- Carries the servo that works the carburettor of a drone's engine, behind the firewall.
- Datum: crankshaft axis at the firewall's rear face.
- Firewall: two M3 bolts, 12 mm to each side and 28 mm below the datum. An opening for the carburettor starts 15 mm below it.
- Carburettor: 24 mm diameter on the crankshaft axis, reaching 36 mm behind the face. It rocks with the engine on rubber mounts.
- Servo: output shaft crosswise, 70 mm behind the datum at the same height. Its two screw lugs lie 59 and 96 mm behind, 4 mm left of centre, with their undersides 1 mm below the shaft's axis. The case reaches 5 mm below that axis.
- Pushrod: 20 N fore and aft, at most 20 mm above the servo's shaft.
- Petrol drips and engine vibration.
- 12 a year.

The servo has to hang well behind a wall, below a carburettor that moves. A bent sheet bracket would need separate posts for the lugs. In sintered PA12, which petrol doesn't attack, flange, shelf and posts are one piece.

The shelf's top lies 16 mm below the crankshaft axis. That leaves 4 mm under the carburettor, and puts the 4 mm flange just below the firewall's opening. The shelf is 34 mm wide and 3 mm thick and reaches 101 mm back.

Two 6 mm posts lift the servo's lugs to their height, with 1.7 mm pilot holes for tapping screws.

The rod pulls up to 37.5 mm above the middle of the shelf: 20 × 37.5 = 750 N·mm, or 15 MPa in the plain shelf. A triangular rib below stiffens it towards the flange, but just ahead of the front post it is only 2 mm deep. There the section modulus falls from 51 to 34 mm³, and the rib's edge takes 22 MPa. A stalled servo gives 1.5 N·m, which is 75 N on its 20 mm arm: 55 MPa in the plain shelf and 83 MPa at the rib's edge, against about 48 MPa for sintered PA12. That would break the shelf, so the throttle's travel must end before the carburettor's stop.

The part in build123d (millimetres):

```python
"""Throttle bracket. On the firewall's back; carries the throttle servo behind the carburettor."""

from build123d import *

ENGINE_Z = 162
PILOT_22 = 1.7
SERVO_LUGS = (-26, 11)
SERVO_LUG_Z = -17.5
SERVO_TOP = 3.5
WING_REACH = 52
FIREWALL_Y = 618
THROTTLE = (600, ENGINE_Z)
THROTTLE_X = 17
BRACKET_SCREWS = ((-12, -28), (12, -28))
ALONG_Y = Rot(-90, 0, 0)


def block(x0, x1, y0, y1, z0, z1, at=Location()):
    corner = (min(x0, x1), min(y0, y1), min(z0, z1))
    return at * Solid.make_box(abs(x1 - x0), abs(y1 - y0), abs(z1 - z0), Plane(corner))


def barrel(d, z0, z1, at=Location()):
    return at * Solid.make_cylinder(d / 2, abs(z1 - z0), Plane((0, 0, min(z0, z1))))


def side_prism(points, x0, x1):
    """A polygon of (y, z) drawn out along the span."""
    return Solid.extrude(Face(Wire.make_polygon([(x0, y, z) for y, z in points])), Vector(x1 - x0, 0, 0))


x, y = THROTTLE_X - SERVO_TOP + SERVO_LUG_Z, THROTTLE[0] - WING_REACH - FIREWALL_Y
with BuildPart() as bracket:
    add([block(-17, 17, y - 31, 0, -19, -16), block(-17, 17, -4, 0, -34, -16), side_prism([(-3, -33), (-3, -18), (y, -18)], -1.5, 1.5)])
    add([barrel(6, -17, -1, Pos(x, y + lug)) for lug in SERVO_LUGS])
    add([barrel(PILOT_22, -9, 0, Pos(x, y + lug)) for lug in SERVO_LUGS] + [barrel(3.4, -6, 1, Pos(u, 0, v) * ALONG_Y) for u, v in BRACKET_SCREWS], mode=Mode.SUBTRACT)

result = bracket.part
```
